The upright shaft under a turning chopping board. Heights are in mm below the underside of the board's carrier disc.

- Disc: centred by a 25.3 hole, 9 thick, held by four M8 screws on a 52 circle that reach 11 into the shaft.
- Lip seal: 70 bore, between 5 and 15.
- Taper roller bearings: 35 bore, inner rings at 26 to 43 and 101 to 118. Below them a tab washer and an M35 x 1.5 lock nut set the play.
- Reducer: hollow shaft of 25 bore from 148 to 260, with an 8 x 7 x 40 key at 204. An M10 bolt and washer at its lower end draw it up.

It transmits 60 N·m at 8 rpm. A pad under the disc backs the chopping blows. Wash water reaches the top. 200 needed yearly.

Water at the seal calls for stainless, so the shaft is 304. It is turned in one piece, 265 mm long, with all seats finished between centres so that they run true to each other.

The head is 70 mm across and 22 mm deep. It serves as flange for the disc and as track for the seal, and carries a 25 mm pilot and four M8 threads. A 44 mm neck below it is the upper bearing's shoulder.

Only the upper bearing seat is ground oversize, to 35.03 mm. Below it, from 46 to the thread's end at 134, the shaft is 34.98 mm, +0/-0.01, because the lower ring has to slide as the lock nut sets the play. On a plain 35.00 mm it can't be relied on to do so: the ring's bore is 34.988 to 35.000 mm, so it sits up to 0.012 mm tight. The smaller diameter leaves 0.008 to 0.030 mm of play.

The output end is 24.98 mm. Counting only the 21 mm left beside the key seat, 60 N·m gives 33 MPa in shear. It stops 1 mm inside the hollow shaft's end, so the bolt pulls that shaft against its shoulder rather than bottoming.

The part in build123d (millimetres):

```python
"""Spindle. z = 0 is the underside of the carrier disc and z points up, so the brief's heights are negative here."""

from functools import cache
from math import cos, hypot, radians, sin
from build123d import *

PITCH = {4: 0.7, 5: 0.8, 6: 1, 8: 1.25, 10: 1.5, 12: 1.75, 14: 2, 16: 2}      # ISO 261 coarse threads
LEAD_IN = 0.5
FRAME_Z = 120
DECK_Z = 430
LEG = 40
WEB = 5
SHELF_Z = FRAME_Z + WEB + LEG
PLATE_T = 6
DISC_Z = DECK_Z + 9
TAPER_BORE = 35
TAPER_CONE = 17
SEAL_BORE = 70
SPINDLE_PILOT_D, SPINDLE_PILOT_H, SPINDLE_BOLT_CIRCLE = 25, 6, 52
SPINDLE_HEAD_H, SPINDLE_NECK_D, UPPER_SEAT, LOWER_SEAT = 22, 44, -26, -118
SPINDLE_THREAD_END = -134
OUTPUT_D = 25
OUTPUT_SHOULDER_D = 30
HARD_PRESS = 0.03
SLIP = 0.02
REDUCER_HALF = 52
WHEEL_HUB_L = 112
TORQUE_BUSH_L = 18
SHELF_TOP = SHELF_Z + PLATE_T
REDUCER_PLATE_Z = SHELF_TOP + (TORQUE_BUSH_L - PLATE_T) / 2
WORM_Z = REDUCER_PLATE_Z + PLATE_T + REDUCER_HALF
KEYS = {"short": (8, 7, 25, 4), "long": (8, 7, 40, 4), "worm": (6, 6, 25, 3.5)}      # DIN 6885 A: width, height, length, seat depth


def polar(radius, angle, x=0):
    return x + radius * cos(radians(angle)), radius * sin(radians(angle))


def square(circle):
    """Four places on a bolt circle."""
    return [polar(circle / 2, 45 + 90 * k) for k in range(4)]


def between(a, b, t):
    return [p + (q - p) * t for p, q in zip(a, b)]


def corners(profile):
    """A turned outline as (radius, z), from (diameter, z) or (diameter, z, chamfer)."""
    points, out = [(p[0] / 2, p[1]) for p in profile], []
    for k, (here, given) in enumerate(zip(points, profile)):
        if len(given) == 2:
            out.append(here)
            continue
        for other in (points[k - 1], points[(k + 1) % len(points)]):
            out.append(tuple(between(here, other, given[2] / hypot(other[0] - here[0], other[1] - here[1]))))
    return out


def half_section(profile):
    """The sketch that revolves about Z into a turned piece."""
    with BuildSketch(Plane.XZ) as sketch:
        with BuildLine():
            Polyline(corners(profile), close=True)
        make_face()
    return sketch.sketch


def drill_depth(thread, depth):
    return depth + 3 * PITCH[thread]


@cache
def tapped_hole(thread, depth):
    """The room of a blind tapped hole, from z = 0 down, with its drill's point."""
    core, floor = round(thread - PITCH[thread] + 0.01, 1), -drill_depth(thread, depth)
    with BuildPart() as hole:
        revolve(half_section([(0, 0), (thread, 0), (thread, -depth), (core, -depth), (core, floor), (0, floor - 0.3 * core)]), Axis.Z)
    return hole.part


def key_seat(kind, shaft_d, z, turn=0):
    """The sketch at the floor of a key's seat in a shaft along Z."""
    width, height, length, depth = KEYS[kind]
    out = Vector(*polar(1, turn), 0)
    with BuildSketch(Plane(out * (shaft_d / 2 - depth) + Vector(0, 0, z), x_dir=(0, 0, 1), z_dir=out)) as sketch:
        SlotOverall(length, width)
    return sketch.sketch


OUTPUT_SHOULDER = WORM_Z + WHEEL_HUB_L / 2 - DISC_Z
SPINDLE_END = OUTPUT_SHOULDER - WHEEL_HUB_L + 1      # short of the hub's end, so that the end bolt draws the hub to the shoulder
SPINDLE_PROFILE = [
    (0, SPINDLE_END), (OUTPUT_D - SLIP, SPINDLE_END, 1), (OUTPUT_D - SLIP, OUTPUT_SHOULDER), (OUTPUT_SHOULDER_D, OUTPUT_SHOULDER),
    (OUTPUT_SHOULDER_D, SPINDLE_THREAD_END), (TAPER_BORE - SLIP, SPINDLE_THREAD_END, 1.5),      # +0/-0.01, so that the lower bearing ring slides
    (TAPER_BORE - SLIP, UPPER_SEAT - TAPER_CONE - 3), (TAPER_BORE + HARD_PRESS, UPPER_SEAT - TAPER_CONE - 2), (TAPER_BORE + HARD_PRESS, UPPER_SEAT), (SPINDLE_NECK_D, UPPER_SEAT, LEAD_IN),
    (SPINDLE_NECK_D, -SPINDLE_HEAD_H), (SEAL_BORE, -SPINDLE_HEAD_H, 2), (SEAL_BORE, 0, LEAD_IN), (SPINDLE_PILOT_D, 0),
    (SPINDLE_PILOT_D, SPINDLE_PILOT_H, 1), (0, SPINDLE_PILOT_H)]
SPINDLE_TAP_DEPTH, END_TAP_DEPTH, TAB_SEAT = 14, 20, (6, 2.5)

with BuildPart() as spindle:
    revolve(half_section(SPINDLE_PROFILE), Axis.Z)
    extrude(key_seat("long", OUTPUT_D, WORM_Z - DISC_Z), OUTPUT_D, mode=Mode.SUBTRACT)
    with BuildSketch(Plane.YZ.offset(TAPER_BORE / 2 - TAB_SEAT[1])):      # for the lock washer's tab
        SlotCenterPoint((0, SPINDLE_THREAD_END), (0, LOWER_SEAT), TAB_SEAT[0])
    extrude(amount=OUTPUT_D, mode=Mode.SUBTRACT)
    with Locations(square(SPINDLE_BOLT_CIRCLE)):
        add(tapped_hole(8, SPINDLE_TAP_DEPTH), mode=Mode.SUBTRACT)
    with Locations((0, 0, SPINDLE_END)):
        add(tapped_hole(10, END_TAP_DEPTH), rotation=(180, 0, 0), mode=Mode.SUBTRACT)

result = spindle.part
```
